Around the back of the robot's round base goes a cover that people will kick and bump with luggage. Service staff remove it to change the battery, so it should come off rearward without loose screws.

From the robot's axis at floor level, +y rearward: the chassis underside is at 80, with M4 screws from below at (±60, 204) and (±160, 140). Higher up, the light ring stands on 8 mm feet at (±110, 180); between heights 211 and 215 they are free to grip. The ring's visible edge starts at 215.2.

The front bumper continues the same surface: radius 250 at height 148, side arc 340. Its edges rest at y −6.2 and move back to −0.2; no gap may show the inside. From height 57 up, the edges are rebated on the inside, which leaves 0.95 of their wall; at rest the rebate reaches forward to y −14.4. A range sensor's 10.2 mm nose looks out on the centre line at 160. Warm air must get out. Keep 25 off the floor. 1,500 a year, indoors.

Removal rearward sets the whole shape: every fixing is a slot open toward the front. Four lugs under the chassis have 4.5 mm slots for the M4 screws, which are only loosened. Two upper lugs, 3 mm thick, have 8.6 mm slots that slide onto the ring's feet and need no screws.

The skirt is one ABS moulding with a 3 mm wall, drawn rearward, the same direction as the slots. The lower edge rolls in and ends 34 above the floor.

At the sides the visible edge stops at y 0.2, so the bumper still has 0.4 at full travel. Behind it a tongue 1.4 thick runs on to y −8 and closes the moving gap. It runs the whole height, down round the roll to the lower edge. If it started above the roll, at height 59, a gap 6.4 wide would stay open at each side from there down to 34 while the bumper is at rest, and show the inside, which the brief forbids.

The bumper's rebate starts only at height 57. Below that the tongue would run 1.8 into the bumper's full wall at rest, so the bumper's designer is asked to carry the rebate on down round the roll to the lower edge, with the same 0.95 of wall left and the same reach to y −14.4. That must be done before the skirt is made, because against the full wall the tongue blocks the bumper's travel.

An 11 mm hole clears the sensor's nose. Two 36 x 9 slots let air out, and there is a 9 mm hole below them. The top ends at 214, leaving 1.2 under the ring.

The model, in build123d:

```python
"""Rear skirt."""

from functools import cache
from math import asin, cos, degrees, radians, sin, sqrt
from build123d import *

WALL = 3  # of all large mouldings
GAP = 0.4  # at a seam
CLEAR = {2: 2.4, 3: 3.4, 3.5: 4, 4: 4.5, 5: 5.5, 6: 6.6}  # screw: clearance hole
BASE_R, BASE_Z, BASE_ARC = 250, 148, 340  # widest radius, its height, radius of the side's curve
CURL_R, CURL_Z, CURL_IN = 16, 47, 227  # rolled lower edge
RING_Z0, RING_Z1 = 214, 236
CONTACT_SLOT, CONTACT_Z = (36, 9), (102, 129)
REAR_PORT_D, REAR_PORT_Z, VENT_D, VENT_Z = 11, 160, 9, 78
LUG_W, LUG_SEAT = 16, 6
LOW_LUGS = [(60, 204), (160, 140)]
HIGH_LUG, RING_FOOT = (110, 180), 8
SKIRT_LAP = 8
CHASSIS_Z = 80


def polar(r, angle):
    return r * cos(radians(angle)), r * sin(radians(angle))


def both(*points):
    """Each point and its twin on the other side of the robot."""
    return [(side * p[0], *p[1:]) for p in points for side in (1, -1)]


def facing(y):
    """An upright sketch plane at y, seen from the front."""
    return Plane.XZ.offset(-y)


def slab(x=(-400, 400), y=(-400, 400), z=(-100, 1100)):
    return Solid.make_box(x[1] - x[0], y[1] - y[0], z[1] - z[0], Plane((x[0], y[0], z[0])))


@cache
def base_solid(depth=0):
    """All that lies deeper than depth under the skin of skirt and light ring."""
    centre = Vector(BASE_R - BASE_ARC, BASE_Z)
    low = degrees(asin((CURL_Z - BASE_Z) / (BASE_ARC - CURL_R)))
    curl = centre + polar(BASE_ARC - CURL_R, low)
    with BuildPart() as base:
        with BuildSketch(Plane.XZ):
            with BuildLine():
                foot = ThreePointArc(*[curl + polar(CURL_R - depth, a) for a in (-90, -50, low)])
                side = ThreePointArc(*[centre + polar(BASE_ARC - depth, a) for a in (low, 0, 17)])
                Polyline(side @ 1, (0, (side @ 1).Y), (0, (foot @ 0).Y), foot @ 0)
            make_face()
        revolve(axis=Axis.Z)
    return base.part


def base_r(z, depth):
    return BASE_R - BASE_ARC + sqrt((BASE_ARC - depth) ** 2 - (z - BASE_Z) ** 2)


def within(solids, room):
    return [piece for solid in solids for piece in (solid & room).solids()]


def lugs(points, z, slot=CLEAR[4], width=LUG_W, seat=LUG_SEAT):
    """Level lugs from the skirt's wall to screws at the points: drafted, and slotted at the tip."""
    with BuildPart() as lug:
        for y, grow in ((-seat, -0.11), (60, 0.55)):
            with BuildSketch(facing(y)):
                Rectangle(width + y / 6, WALL + 2 * grow)
        loft(ruled=True)
        if slot:
            with BuildSketch():
                with Locations((0, -seat)):
                    SlotCenterToCenter(2 * seat, slot, rotation=90)
            extrude(amount=WALL, both=True, mode=Mode.SUBTRACT)
    return within([Location((x, y, z + WALL / 2), (0, 0, 180 * (y < 0))) * lug.part for x, y in points], base_solid(WALL / 2))


def course(low, high):
    """The room of one course of the skirt. Its edges fall away to both sides, which gives them draft."""
    def ridge(z, way):
        r = base_r(z, 1)
        return [(0, z + way), (r - 10, z + way), (r, z), (r + 20, z + 2 * way)]

    with BuildPart() as room:
        with BuildSketch(Plane.XZ):
            Polygon(*ridge(low, 1), (300, (low + high) / 2), *ridge(high, -1)[::-1], align=None)
        revolve(axis=Axis.Z)
    return room.part


@cache
def skirt_wall():
    with BuildPart() as wall:
        add(base_solid())
        add(base_solid(WALL), mode=Mode.SUBTRACT)
        Cylinder(CURL_IN, 2 * RING_Z1, mode=Mode.SUBTRACT)
        add(course(0, RING_Z0), mode=Mode.INTERSECT)
    return wall.part


with BuildPart() as skirt:
    add(skirt_wall() & slab(y=(-SKIRT_LAP, 400)))
    add(slab(y=(-10, GAP / 2), z=(0, RING_Z1)) - base_solid(WALL / 2 + 0.1), mode=Mode.SUBTRACT)  # leaves the tongue, down round the roll to the lower edge
    with BuildSketch(facing(CURL_IN)):
        with Locations(*[(0, z) for z in CONTACT_Z]):  # air outlets
            SlotOverall(*CONTACT_SLOT)
        with Locations((0, REAR_PORT_Z)):
            Circle(REAR_PORT_D / 2)
        with Locations((0, VENT_Z)):
            Circle(VENT_D / 2)
    extrude(amount=-40, mode=Mode.SUBTRACT)
    add(lugs(both(*LOW_LUGS), CHASSIS_Z - WALL))
    add(lugs(both(HIGH_LUG), RING_Z0 - WALL, RING_FOOT + 0.6))  # these only slide onto the ring's feet

result = skirt.part
```
